Each suction plate of a slab lifter can be turned a quarter turn under its carrier. The part wanted is the carrier's floor, from which the plate hangs.

Measured from the turning axis:
- It closes the bottom of a square tube, 110 mm inside, with 5 mm inner corner radii.
- A 36 mm pivot neck passes through the middle. Its 60 mm head rests on a washer on top.
- An 8 mm pin on the turning plate stands 42 mm out. It must be stopped at 0° and 90°.
- An index plunger with an M10 × 1 body locks the plate at both ends. It sits 42 mm out, opposite the pin's 0° position.
- Hanging load 1.35 kN; twice that without lasting bend. With the slab upright, the head instead presses on one side with about 0.8 kN.
- Need: 600 a year.

The pivot's hole and the stop are cut in one laser program, so their positions agree without fitting. The middle hole is 36.6 mm. An arc slot 8.6 mm wide, from 0° to 90° at 42 mm radius, guides the pin, and its round ends are the stops. Its inner edge is 37.7 mm out, clear of the 60 mm washer.

The weakest line runs through the middle hole, the plunger's hole and the slot's end, where 54 mm of steel is left. Held at its edges, the plate sees 1,350 × 109 / 8 = 18 N m there. At 5 mm thick that is 82 N/mm², or 164 at twice the load, below the 235 of S235. A 4 mm plate would yield. Upright, the 0.8 kN asks less.

The outline is 109.2 mm square so that it enters the tube. The plunger's hole is drilled and tapped in a jig after welding, which keeps heat and spatter off it.

The part in CadQuery (millimetres):

```python
"""Carrier floor. Welded from above, while the tube's top is still open. The plate's pin runs a quarter turn in the slot"""

import math

import cadquery as cq

WELD_GAP = 0.8  # for the stock's scatter; in the welding jig a piece lies against one side of its opening
CARRIER_W = 120
CARRIER_WALL = 5
INSERT_W = CARRIER_W - 2 * CARRIER_WALL - WELD_GAP
PIVOT_D = 36
PIVOT_PLAY = 0.6
FLOOR_T = 5
TURN_PIN_D = 8
TURN_PIN_R = 42
PLATE_TURN = 90
PLUNGER_D = 10
PLUNGER_AT = (-TURN_PIN_R, 0)


def polar(r, angle):
    a = math.radians(angle)
    return (r * math.cos(a), r * math.sin(a))


slot_r = (TURN_PIN_D + PIVOT_PLAY) / 2
inner_r = TURN_PIN_R - slot_r
outer_r = TURN_PIN_R + slot_r
end_x, end_y = polar(TURN_PIN_R, PLATE_TURN)
cap_x, cap_y = polar(slot_r, PLATE_TURN + 90)

slot = (
    cq.Workplane("XY")
    .moveTo(outer_r, 0)
    .threePointArc(polar(outer_r, PLATE_TURN / 2), polar(outer_r, PLATE_TURN))
    .threePointArc((end_x + cap_x, end_y + cap_y), polar(inner_r, PLATE_TURN))
    .threePointArc(polar(inner_r, PLATE_TURN / 2), (inner_r, 0))
    .threePointArc((TURN_PIN_R, -slot_r), (outer_r, 0))
    .close()
    .extrude(FLOOR_T)
)

floor = (
    cq.Workplane("XY")
    .moveTo(0, WELD_GAP / 2)
    .rect(INSERT_W, INSERT_W)
    .extrude(FLOOR_T)
    .edges("|Z")
    .fillet(CARRIER_WALL)
    .faces(">Z")
    .workplane(origin=(0, 0, 0))
    .hole(PIVOT_D + PIVOT_PLAY)
    .pushPoints([PLUNGER_AT])
    .hole(PLUNGER_D)
    .cut(slot)
)

result = floor
```
